The yoke joins the ends of three transformer legs and carries their flux from one to the next. Measure from the middle of its edge on the coil side: x along the yoke, y through the stack from its middle, z away from the coils.

- The legs are 100 wide and 140 deep, at x 0 and ±200, and work at 1.5 T, 50 Hz. The yoke should work no harder.
- They are stacked from 0.3 mm strip in books of 2.5 mm. Their ends are cut at 45 degrees, the centre one to a point. In every other book they are 6 mm longer, to interleave with the yoke.
- A clamping rod in a 16 mm insulating sleeve passes through at x 0, z 72.
- An earth strip of 0.3 mm foil, 20 wide, enters 30 mm deep from the back at x 50, one book in from the face at y +70.
- The upper yoke must be laid in after the coils are on.

A yoke carries the same flux as an outer leg, so it gets the same section: 100 mm high and 140 mm deep. It is grain-oriented steel, whose easy direction runs along the strip. The 45 degree joints let the flux turn the corner with little travel across the grain.

The strips are sheared from slit coil, notched, punched and stacked eight to a book in 56 books. That gives 134 mm of steel in the 140. Alternate books are 500 and 488 mm long at the back, and their middle notch is 50 or 56 mm deep. Each joint is thus bridged by the next book.

The rod hole is 16.5 mm. It is over the centre leg, where the leg's point adds iron, and nearly 8 mm of steel remains above the deeper notch.

Two books part by 0.3 mm for the earth strip. The clamps hold the stack, and varnish baked in with the coils binds it.

CAD program (build123d, mm):

```python
"""Yoke."""

from build123d import *

LEG = 100
STACK = 140
LEG_PITCH = 200
BOOK, STEP_LAP = 2.5, 6  # eight strips are laid at a time, and lap the book below at each joint
YOKE_ROD_Z = 22
SLEEVE_HOLE = 16.5
EARTH_X, EARTH_STRIP, FOIL = 50, (20, 30), 0.3  # the strip's width and its depth in the stack
EARTH_STRIP_Y = STACK / 2 - BOOK - FOIL / 2
DOWN = (Align.CENTER, Align.CENTER, Align.MAX)


def laminated(outline):
    """Books of mitred strips. In every other book the legs are a lap longer and the yokes shorter, so that they interleave."""
    with BuildPart() as stack:
        for k in range(round(STACK / BOOK)):
            with BuildSketch(Plane.XZ.offset(k * BOOK - STACK / 2)):
                Polygon(*dict.fromkeys(outline(k % 2 * STEP_LAP)), align=None)
        extrude(amount=BOOK)
    return stack.part


x, half = LEG_PITCH, LEG / 2

def outline(lap):
    right = [(0, half + lap), (half + lap, 0), (x - half - lap, 0), (x + half - lap, LEG)]
    return right + [(-u, v) for u, v in reversed(right)]

with BuildPart() as yoke:
    add(laminated(outline))
    with Locations(Plane.XZ), Locations((0, half + YOKE_ROD_Z)):  # over the centre leg, where there is iron to spare
        Hole(SLEEVE_HOLE / 2)
    with Locations((EARTH_X, EARTH_STRIP_Y, LEG)):  # two books part here for the earth strip
        Box(EARTH_STRIP[0], FOIL, EARTH_STRIP[1], align=DOWN, mode=Mode.SUBTRACT)

result = yoke.part
```
